Two carbon-epoxy blades in a prosthetic foot lie 0.25 mm apart and rub as the foot bends, which creaks. Please design the layer that goes between them and stays on the rear blade.

Both blades are 55 mm wide. Datum: the start of the ankle bend, measured on the front blade's rear face. The face turns 81° at R27, then 16° at R73, then runs straight for 71 mm to the rear blade's end, whose corners are cut off by 1.5 mm. Rubbing starts 34° into the first bend. The clamping bolts are above the bend and must not squeeze the layer.

It sees sweat, grit and a small sliding movement at every step. The foot is closed over it, so it cannot be reached later. We build 1,500 feet a year, with one layer in each.

The gap sets the thickness at 0.25 mm, adhesive included: PET sheet of 0.19 mm with about 0.05 mm of adhesive fits it. PET is tough and smooth, and does not take up much water. One side is self-adhesive and holds to the rear blade, so the sliding happens on the other face.

The blank is a plain rectangle cut by laser, then laid warm over a form with the blade's curves. Formed this way it does not try to spring flat and peel at the tight R27 bend.

It starts 34° into that bend, where the rubbing begins, and so stays well away from the bolts. It ends 1.5 mm short of the rear blade's end, where the corner cuts begin. At 53 mm wide it lies 1 mm inside each edge of the blades, so that no border stands out to catch lint or lift. The developed length is about 112 mm.

The model, in FreeCAD:

```python
"""Anti-noise film, drawn in its place in the foot.

The origin is on the ground at the back of the heel, midway across the foot, with x forward and z up.
The brief's datum, the start of the ankle bend, is at x = 34.0, z = 76.7.
"""

import math
import FreeCAD as App
import Part
from FreeCAD import Vector

LEAN = 6
SHIN_X, SHIN_Z = 65.8, 77.8
PAD_X = 20.5
CORNER_CUT = 1.5
FOREFOOT_T = 6.75
FOREFOOT_TOP = 74
COUPLING_L = 71
UPRIGHT_END, OFFSET_BEND, ANKLE_BEND, INSTEP_R, SLOPE = 23, (50, -24.5), (27, 81), 73, 11.5
FILM_T, FILM_W, FILM_START = 0.25, 53, 34  # it lies only where the blades rub, from so many degrees into the ankle bend


def way(degrees):
    return Vector(math.cos(math.radians(degrees)), 0, math.sin(math.radians(degrees)))


def course(start, heading, legs, aside=0):
    """The ends of each leg as (point, heading), on a line that runs so far to the left of the course."""
    point = start + way(heading + 90) * aside
    marks = [(point, heading)]
    for leg in legs:
        if isinstance(leg, tuple):
            radius, turn = leg
            arm = math.copysign(radius, turn) - aside
            point = point + (way(heading + 90) - way(heading + turn + 90)) * arm
            heading += turn
        else:
            point = point + way(heading) * leg
        marks.append((point, heading))
    return marks


def edges_of(marks):
    """The lines and arcs between a course's marks."""
    edges = []
    for (a, before), (b, after) in zip(marks, marks[1:]):
        if before == after:
            edges.append(Part.LineSegment(a, b).toShape())
        else:
            rise = (b - a).Length / 2 * math.tan(math.radians(after - before) / 4)
            middle = (a + b) * 0.5 - way((before + after) / 2 + 90) * rise
            edges.append(Part.Arc(a, middle, b).toShape())
    return edges


def strip(one, other):
    """The side view of the film between two courses."""
    ends = [Part.LineSegment(one[k][0], other[k][0]).toShape() for k in (0, -1)]
    edges = edges_of(one) + edges_of(other) + ends
    return Part.Face(Part.Wire(Part.sortEdges(edges)[0]))


def on_shin(x, h):
    """A point of the side view, ahead of the shin axis and up it."""
    return Vector(SHIN_X, 0, SHIN_Z) + way(LEAN) * x + way(LEAN + 90) * h


INSTEP_BEND = (INSTEP_R, 90 - LEAN - SLOPE - OFFSET_BEND[1] - ANKLE_BEND[1])
FOREFOOT_X = PAD_X + FOREFOOT_T


def film_course(aside):
    """From its place in the ankle bend to the corner cuts at the rear blade's end."""
    lead = [FOREFOOT_TOP - UPRIGHT_END, OFFSET_BEND, (ANKLE_BEND[0], FILM_START)]
    start, heading = course(on_shin(-FOREFOOT_X, FOREFOOT_TOP), LEAN - 90, lead)[-1]
    return course(start, heading, [(ANKLE_BEND[0], ANKLE_BEND[1] - FILM_START), INSTEP_BEND, COUPLING_L - CORNER_CUT], aside)


side = strip(film_course(-FILM_T), film_course(0))
film = side.translated(Vector(0, -FILM_W / 2, 0)).extrude(Vector(0, FILM_W, 0))

result = film
Part.show(result)
```
